This shelf carries electronics in a round, dry hull of 290 mm bore. It goes in from above. Ten a year.

Datum: the hull's axis. It rests on four pillars at radius 126, on the diagonals, with M6 screws from above. They also take away 10 W from a computer.

All units have M3 fixings:
- control board, 120 mm across, central: four at radius 36, on the diagonals
- computer at (104, 0): 46 × 76 mm pattern
- its heat plate: x = 104, y = ±20 and ±47
- two modules at (−100, ±28): 38 mm square
- filter at (0, 104): 74 mm apart along x
- supply at (0, −102): 70 mm apart along x

Leads from below rise at radius 72, clear of the diagonals. Three more wait upright at x = ±56, y = 104 to 110, and their lower ends can't be reached. Fuses lie below the control board and must be reachable with it off; four of their boards' screws, at (±42, ±42), need a 2 mm key from above.

A flat plate does it: 3 mm 5052, laser-cut, which leads the computer's heat to the pillars and is thick enough for six turns of M3 thread. All 24 unit holes are tapped in the plate, so nobody has to hold nuts underneath. It is tumbled, so that no edge cuts a lead.

At 280 mm across it clears the bore by 5 mm all round. A central hatch of 152 mm lets the leads at radius 72 pass, and a hand reach the fuses.

The control board still needs support there, so four tabs, 16 mm wide, reach inward on the diagonals to radius 28 and carry its screws. The tabs lie over four of the fuse boards' screws, so each has a 4 mm hole for the key.

Two notches, 16 mm wide, run in from the rim at x = ±56. They are open outward, so the deck goes down and comes up past the waiting leads.

CAD program (CadQuery, mm):

```python
"""Upper deck."""

import math
import cadquery as cq

CLEAR = {3: 3.4, 4: 4.5, 5: 5.5, 6: 6.6, 10: 10.2, 12: 12.2}
SHEET = 3
SIDE_ANGLES = (0, 90, 180, 270)
DECK_R = 140
DECK_POST_R = 126
HATCH_R, TAB_W, TAB_END_R, KEY_HOLE = 76, 16, 28, 4
LEAD_NOTCH_Y, LEAD_NOTCH_W = 96, 16
FUSE_BOARD_HOLES = ((-42, 42), (0, 31), (42, 42))
CONTROL_HOLE_R = 36
COMPUTER_AT = (104, 0)
COMPUTER_HOLES = (46, 76)
SPREADER_SCREWS = (-47, -20, 20, 47)
SWITCH_AT = (-100, -28)
MODEM_AT = (-100, 28)
MODULE_HOLES = 38
FILTER_AT = (0, 104)
FILTER_HOLES = 74
FILTER_LEAD_X = 56
CONTROL_SUPPLY_AT = (0, -102)
CONTROL_SUPPLY_HOLES = 70


def polar(r, angle):
    return r * math.cos(math.radians(angle)), r * math.sin(math.radians(angle))


def circle_of(r, count, start=0, centre=(0, 0)):
    return [(centre[0] + x, centre[1] + y) for x, y in (polar(r, start + k * 360 / count) for k in range(count))]


def corners(w, h, centre=(0, 0)):
    return [(centre[0] + a * w / 2, centre[1] + b * h / 2) for a in (-1, 1) for b in (-1, 1)]


def turned(points, angles):
    """The points, copied about the origin by each angle."""
    return [polar(math.hypot(x, y), math.degrees(math.atan2(y, x)) + a) for a in angles for x, y in points]


DECK_POSTS = circle_of(DECK_POST_R, 4, 45)
CONTROL_BOLTS = circle_of(CONTROL_HOLE_R, 4, 45)
UPPER_BOARD_BOLTS = CONTROL_BOLTS + corners(*COMPUTER_HOLES, COMPUTER_AT) + corners(MODULE_HOLES, MODULE_HOLES, SWITCH_AT) + corners(MODULE_HOLES, MODULE_HOLES, MODEM_AT)
UPPER_UNIT_BOLTS = [(at[0] + s * pitch / 2, at[1]) for at, pitch in ((FILTER_AT, FILTER_HOLES), (CONTROL_SUPPLY_AT, CONTROL_SUPPLY_HOLES)) for s in (-1, 1)]
SPREADER_BOLTS = [(COMPUTER_AT[0], COMPUTER_AT[1] + y) for y in SPREADER_SCREWS]
UPPER_DECK_THREADS = UPPER_BOARD_BOLTS + UPPER_UNIT_BOLTS + SPREADER_BOLTS


def on_radius(edge, r):
    centre = edge.Center()
    return abs(math.hypot(centre.x, centre.y) - r) < 0.01


def upper_deck_blank():
    """The control board stands on four tabs in a hatch: plugs pass beside it, and with it off a hand reaches the fuses."""
    tabs = (
        cq.Workplane("XY")
        .polarArray(HATCH_R, 45, 360, 4)
        .slot2D(2 * (HATCH_R - TAB_END_R), TAB_W)
        .extrude(SHEET)
    )
    return (
        cq.Workplane("XY")
        .circle(DECK_R)
        .circle(HATCH_R)
        .extrude(SHEET)
        .union(tabs)
        .edges("|Z")
        .filter(lambda e: on_radius(e, HATCH_R))
        .fillet(2)
        # for the key of the fuse boards' screws
        .pushPoints(turned(FUSE_BOARD_HOLES[:1], SIDE_ANGLES))
        .circle(KEY_HOLE / 2)
        .cutBlind(SHEET)
        # for the 300 V and earth leads
        .pushPoints([(-FILTER_LEAD_X, DECK_R), (FILTER_LEAD_X, DECK_R)])
        .slot2D(2 * (DECK_R - LEAD_NOTCH_Y), LEAD_NOTCH_W, 90)
        .cutBlind(SHEET)
        .edges("|Z")
        .filter(lambda e: on_radius(e, DECK_R) and e.Center().y > LEAD_NOTCH_Y)
        .fillet(2)
        .pushPoints(DECK_POSTS)
        .circle(CLEAR[6] / 2)
        .cutBlind(SHEET)
    )


blank = upper_deck_blank()
threads = UPPER_DECK_THREADS

result = blank.pushPoints(threads).circle(1.5).cutBlind(SHEET)  # M3
```
